This sleeve is the fixed half of a pivot in a robot's linkage. z runs along the pivot from the middle of the rod's eye.

It sits in a fork's ear, bored Ø52 from z = 34 to 67. Outside the ear is a spot face, Ø66 at the smallest and in one place sunk 28 deep. Inward, it must back up a bearing's inner ring at z = 19, whose face is about Ø40 to Ø49; the eye around it is open to Ø59.

A pin of Ø39.98 comes through the ring and ends at z = 47. An M12 × 150 screw through the pin reaches z = 73 and must find its thread here.

The pin brings up to 55 kN sideways into this ear. The sleeve must not shift when the screw is tightened, or work loose. It lives in oily, dirty air. Three go into each arm, 360 a year.

The sleeve is a stop for the inner ring, so its place in the ear must be certain. It is pressed in on a ground seat 0.037 over Ø52 until its Ø62 head meets the ear's face. The inner end then lies at z = 19. That end is turned down to Ø47, so it touches only the inner ring.

A Ø40.04 bore takes the pin as far as z = 50 and leaves 3 mm beyond its tip. The remaining 27 mm is solid and tapped M12, and the screw engages 23 mm of it, almost two diameters.

Side load is mild. 55,000 / (40 × 28) = 49 MPa between pin and bore, and 55,000 / (52 × 33) = 32 MPa on the ear. C45, turned from bar, is enough without hardening, and zinc plating looks after the exposed head.

CAD program (OpenSCAD, mm):

```openscad
/* Eye sleeve. */

$fn = 96;

LEAD_IN = 0.5;
SLIP = 0.04;
eps = 0.01;

// A ground seat that a hub is pressed on: twice IT6 over size.
function tight(diameter) = round(1000 * (diameter + 0.01 * pow(diameter, 1 / 3))) / 1000;

bearing_bore = 40;  // sealed double-row roller bearing SL04 5008 PP
bearing_width = 38;
EYE_HALF = 30;
FORK_HALF = 67;
PIN_SHANK = 52;
PIN_HEAD = 62;
PIN_COLLAR = 47;
EYE_RING = bearing_width / 2;
bolt_size = 12;

shoulder = EYE_HALF + 1;
top = FORK_HALF + 10;
bore_end = 50;

// The stepped outside, with a lead-in at every edge.
module blank() {
    collar = PIN_COLLAR / 2;
    shank = tight(PIN_SHANK) / 2;
    head = PIN_HEAD / 2;
    rotate_extrude()
        polygon([
            [0, EYE_RING],
            [collar - LEAD_IN, EYE_RING],
            [collar, EYE_RING + LEAD_IN],
            [collar, shoulder],
            [shank - LEAD_IN, shoulder],
            [shank, shoulder + LEAD_IN],
            [shank, FORK_HALF],
            [head - LEAD_IN, FORK_HALF],
            [head, FORK_HALF + LEAD_IN],
            [head, top - LEAD_IN],
            [head - LEAD_IN, top],
            [0, top]
        ]);
}

module bore() {
    r = (bearing_bore + SLIP) / 2;
    rotate_extrude()
        polygon([
            [0, EYE_RING - eps],
            [r + LEAD_IN + eps, EYE_RING - eps],
            [r, EYE_RING + LEAD_IN],
            [r, bore_end],
            [0, bore_end]
        ]);
}

// Tapped through the head into the bore.
module bolt_hole() {
    translate([0, 0, bore_end - 1])
        cylinder(d = bolt_size, h = top - bore_end + 2);
}

difference() {
    blank();
    bore();
    bolt_hole();
}
```
